The outward half of a robot's hollow upper arm. A metal bracket inside carries the arm's loads; this half covers it and must come off first for repairs. Datum: s along the arm from the shoulder's axis, y across, h outward from the robot's middle plane.

- Form, s: half width/seam h/outside h: −77: 5/168/171; 2: 66/188/217; 62: 72/206/235; 132: 67/222/248; 247: 40/236/255; 282: 4/238/241.
- Inner half: bosses for 2.9 mm screws end at the seam, at s = 66 and 166, y = ±27.
- Bracket, 40 wide: outer face at h = 198 near the shoulder, 242 at the elbow, with a 4.4 mm screw head on it.
- A 1.7 mm trim oval, s = −10 to 255, ±45 wide, lies in the outside and stands 0.3 mm proud of it.
- Left and right arms alike; 1,200 a year.

The bracket takes the loads, so this half needs only to keep its shape when someone grips it. I mould it in ABS, 3 mm thick, and paint it. The seam follows the middle of the arm's thickness, where the arm is widest, so the half leaves the mould straight outward.

The trim oval gets a recess 1.5 mm deep, which takes 0.1 mm of tape and 1.4 mm of the trim's thickness, and leaves 1.5 mm of wall under it. It also hides the fixings. Four wells sink from the recess to the seam, where the inner half's bosses end. Each is 7.3 mm wide inside at its floor for a 2.9 mm screw's head. A technician peels off the trim, undoes four screws and has the bracket's screws in front of him.

At the elbow the shell's inside stays about 5 mm clear of the screw head on the bracket.

The form is symmetrical across y, so one mould serves left and right.

CAD program (build123d, mm):

```python
"""Upper arm outer."""

import math
from functools import cache
from build123d import *

SIDES = (1, -1)
WALL, DRAFT, SEAM, TAPE = 3, 1, 0.6, 0.1
CLEAR = {2.2: 2.6, 2.9: 3.4, 3: 3.4, 4: 4.5, 4.2: 4.8, 5: 5.5, 6: 6.6, 8: 9}
UPPER_ARM = [(-77, 5, 165, 171), (-73, 20, 157, 181), (-61, 38, 152, 191), (-38, 54, 152, 203), (2, 66, 159, 217), (62, 72, 177, 235), (132, 67, 196, 248), (202, 54, 211, 255), (247, 40, 218, 255),
             (269, 27, 223, 252), (279, 13, 230, 246), (282, 4, 235, 241)]
FOREARM = [(-36, 4, 189, 195), (-33, 12, 183, 200), (-22, 24, 178, 206), (0, 35, 175, 210), (50, 48, 172, 216), (130, 54, 170, 220), (210, 49, 170, 215), (275, 38, 170, 207), (312, 26, 172, 202),
           (326, 13, 179, 195), (330, 4, 184, 190)]
UPPER_INSERT = [(-10, 0), (-1, 19), (25, 35), (78, 45), (150, 42), (212, 32), (246, 17), (255, 0)]
INSERT_T = 1.4
ELBOW_X = (193, 232)
UPPER_SCREWS = [(s, y * 27) for s in (66, 166) for y in SIDES]
FORE_SCREWS = [(45, 0), (215, 28), (215, 0), (215, -28)]


def even(rows, count):
    """So many rows at even steps along a spline through the given ones."""
    spans = [math.dist(a, b) for a, b in zip(rows, rows[1:])]
    rates = [[(v - u) / h for u, v in zip(a, b)] for a, b, h in zip(rows, rows[1:], spans)]
    slopes = [rates[0], *([(p * k + q * h) / (h + k) for p, q in zip(a, b)] for a, b, h, k in zip(rates, rates[1:], spans, spans[1:])), rates[-1]]
    out = []
    for i in range(count):
        s, k = i * sum(spans) / (count - 1), 0
        while k < len(spans) - 1 and s > spans[k]:
            s, k = s - spans[k], k + 1
        t, h = s / spans[k], spans[k]
        out.append([(1 - t) ** 2 * ((1 + 2 * t) * a + t * h * p) + t * t * ((3 - 2 * t) * b + (t - 1) * h * q) for a, b, p, q in zip(rows[k], rows[k + 1], slopes[k], slopes[k + 1])])
    return out


def row_at(rows, place):
    fine = even(rows, 200)
    a, b = next((a, b) for a, b in zip(fine, fine[1:]) if b[0] >= place)
    return [u + (v - u) * (place - a[0]) / (b[0] - a[0]) for u, v in zip(a, b)]


def turns(count):
    return [2 * math.pi * k / count for k in range(count)]


def inset(rings, depth):
    """The same skin, moved inward by depth along its normals."""
    def rate(line, k):
        if k in (0, len(line) - 1):
            way = 1 if k == 0 else -1
            return (line[k + way] * 4 - line[k] * 3 - line[k + 2 * way]) * way
        return line[k + 1] - line[k - 1]

    n, columns, half = len(rings[0]), list(zip(*rings)), len(rings) // 2
    normals = [[((r[(j + 1) % n] - r[j - 1]) * 8 - r[(j + 2) % n] + r[j - 2]).cross(rate(columns[j], i)).normalized() for j in range(n)] for i, r in enumerate(rings)]
    middle = sum(rings[half], Vector()) / n
    inward = math.copysign(1, sum((middle - p).dot(v) for p, v in zip(rings[half], normals[half])))
    return [[p + v * (inward * depth) for p, v in zip(r, row)] for r, row in zip(rings, normals)]


def loop(points):
    return Wire([Edge.make_spline(points, periodic=True, parameters=list(range(len(points) + 1)))])


def sewn(*skins, caps=True):
    """A solid of skins that follow one another, each a list of rings: between two flat caps, or closed on itself."""
    faces = [Face.make_surface_from_curves(*(loop(r).edge() for r in rings)) if len(rings) == 2 else Shell.make_loft([loop(r) for r in rings]).face() for rings in skins]
    return Solid(Shell(faces + ([Face(loop(skins[0][0])), Face(loop(skins[-1][-1]))] if caps else [])))


@cache
def limb_body(limb, depth):
    """An upper arm or forearm along X, its thickness along Z, depth inside its skin."""
    rows = UPPER_ARM if limb == "upper" else FOREARM
    rings = [[Vector(s, wide * math.sin(t), (inner + outer) / 2 - (outer - inner) / 2 * math.cos(t) * (1 + 0.1 * math.sin(t) ** 2)) for t in turns(24)] for s, wide, inner, outer in even(rows, 40)]
    rings = inset(rings, depth)
    ends = [[Vector(rows[k][0] + way * depth, p.Y, p.Z) for p in rings[k]] for k, way in ((0, 1), (-1, -1))]
    return sewn([ends[0], *rings[1:-1], ends[1]])


def limb_middle(limb, place):
    return sum(row_at(UPPER_ARM if limb == "upper" else FOREARM, place)[2:]) / 2


def limb_side(limb, side, gap):
    """All that lies outside (1) or inside (-1) of a limb's seam, from gap on."""
    line = [(s, (inner + outer) / 2 + side * gap) for s, _, inner, outer in even(UPPER_ARM if limb == "upper" else FOREARM, 40)[2:-2]]
    (a, low), (b, high), far = line[0], line[-1], 220 + side * 200
    with BuildPart() as room:
        with BuildSketch(Plane.XZ):
            with BuildLine():
                Spline((a - 80, low), (a - 40, low), (a - 16, low), *line, (b + 16, high), (b + 40, high), (b + 80, high))
                Polyline((b + 80, high), (b + 80, far), (a - 80, far), (a - 80, low))
            make_face()
        extrude(amount=150, both=True)
    return room.part


X = Vector(1, 0, 0)
Z = Vector(0, 0, 1)


def facing(at, way):
    """A plane through at that looks along way."""
    way = Vector(way)
    return Plane(at, x_dir=X if abs(way.X) < 1e-9 else Z.cross(way), z_dir=way)


def pin(at, way, d, length, behind=0.0):
    return Solid.make_cylinder(d / 2, length + behind, facing(at, way).offset(-behind))


def post(at, way, d, length):
    """A drafted column that starts d across and grows along way."""
    return Solid.make_cone(d / 2, d / 2 + length * math.tan(math.radians(DRAFT)), length, facing(at, way))


def well(at, way, screw, length=70):
    """The outside of a screw's well, from the face that it stands on to the wall."""
    return post(at, way, 2 * screw + 6, length)


def well_hollow(at, way, screw, length=70, hole=None):
    return post(Vector(at) + way * WALL, way, 2 * screw + 1.5, length) + pin(at, way, hole or CLEAR[screw], WALL + 1, 1)


def within(body, solids):
    return [part for solid in solids for part in (solid & body).solids()]


def limb_half(limb, side):
    return (limb_body(limb, 0) - limb_body(limb, WALL)) & limb_side(limb, side, SEAM / 4)


def insert_room(outline, grow):
    middle, wide = (outline[0][0] + outline[-1][0]) / 2, max(y for _, y in outline)
    points = [(middle + (s - middle) * (1 + grow / (middle - outline[0][0])), y * (1 + grow / wide)) for s, y in outline]
    with BuildPart() as room:
        with BuildSketch(Plane.XY.offset(140)):
            with BuildLine():
                Spline(*points, *((s, -y) for s, y in points[-2:0:-1]), periodic=True)
            make_face()
        extrude(amount=140, dir=Z)
    return room.part


def arm_screws(limb):
    """Where each boss ends: on the upper arm's seam, or on the forearm's bracket."""
    return [Vector(s, y, limb_middle(limb, s)) for s, y in UPPER_SCREWS] if limb == "upper" else [Vector(s, y, ELBOW_X[0]) for s, y in FORE_SCREWS]


with BuildPart() as arm:
    add(limb_half("upper", 1))
    add(within(limb_body("upper", WALL - 0.7), [well(at, Z, 2.9, 40) for at in arm_screws("upper")]))
    add(insert_room(UPPER_INSERT, 0) - limb_body("upper", INSERT_T + TAPE), mode=Mode.SUBTRACT)
    add([well_hollow(at, Z, 2.9, 40) for at in arm_screws("upper")], mode=Mode.SUBTRACT)

result = arm.part
```
